- Keeps dropped tools and dirt out of the top of a column in which a chain runs.
- Datum: the middle of the column's top, front being the side towards the load.
- The column's sheet shell measures 344 front to back and 74 across, outside.
- Inside stand two 12 mm steel plates, their middles 28 either side of centre. Their top edges are level with the shell and can be tapped.
- The chain comes within about 20 mm of the top.
- One of the cart's two columns carries a warning lamp of 0.1 kg. Its M12 stud is 10 long and stands 97 in front of the middle.
- A hand may press on it with 300 N.
- 20 a year, removable to inspect the chain.

The plates inside are stiff and level with the shell, so a flat lid can rest on them and needs no folded rim. I laser-cut it from 3 mm S235 to the shell's own outline, 344 × 74, with corners of 5.

Four M6 screws go down into the plates' edges at 135 in front and behind, 28 to each side. In a 12 mm edge that leaves 3 mm of metal either side of the thread, so these holes have to be drilled on centre. A hand's 300 N lands on a span of only 44 between the plates.

The lamp's stud passes a 12.5 hole. With 3 mm of sheet, 7 mm of stud is left for a thin nut, and that stays clear of the chain.

I make both caps alike, so there is one piece to cut and store. The price is a spare hole in the cap without a lamp. Left open it would let dirt in, and a thin finger could reach the chain, which runs about 45 mm below it. So that cap gets a snap-in polyamide plug for a 12.5 hole in 3 mm sheet, pushed in from above before the cap is screwed on. Its head rests on the sheet and its catches spread underneath, well clear of the chain.

CAD program (build123d, mm):

```python
"""Column cap."""

from functools import cache
from build123d import *

CLEAR = {3: 3.4, 4: 4.5, 5: 5.5, 6: 6.6, 8: 9, 10: 11, 12: 13.5, 16: 17.5}
SHEET_T = 3
COLUMN_X = -717
COLUMN_HALF = 172
GUIDE_GAP = 44
GUIDE_T = 12
GUIDE_FACE = GUIDE_GAP / 2 + GUIDE_T
CAP_SCREWS = [(x, y) for x in (-135, 135) for y in (-28, 28)]
LAMP_X = -620
CENTRE = [(0, 0)]
CUT = Mode.SUBTRACT


def boss(d, start, end, spots=CENTRE, plane=Plane.XY, mode=Mode.ADD):
    """Cylinders at spots of a plane, from start to end along its normal."""
    with Locations(*[plane.location * Pos(u, v, (start + end) / 2) for u, v in spots]):
        Cylinder(d / 2, abs(end - start), mode=mode)


def holes(d, start, end, spots=CENTRE, plane=Plane.XY):
    boss(d, start, end, spots, plane, CUT)


def panel(width, height, radius=0, at=(0, 0), plane=Plane.XY):
    with BuildSketch(plane) as outline:
        with Locations(at):
            RectangleRounded(width, height, radius) if radius else Rectangle(width, height)
    return outline.sketch


@cache
def make_column_cap():
    with BuildPart() as cap:
        extrude(panel(2 * COLUMN_HALF, 2 * (GUIDE_FACE + SHEET_T), 5), SHEET_T)
        holes(CLEAR[6], 0, SHEET_T, CAP_SCREWS)
        holes(12.5, 0, SHEET_T, [(LAMP_X - COLUMN_X, 0)])  # for the lamp's stud, or a snap-in plug where there is no lamp
    return cap.part


result = make_column_cap()
```
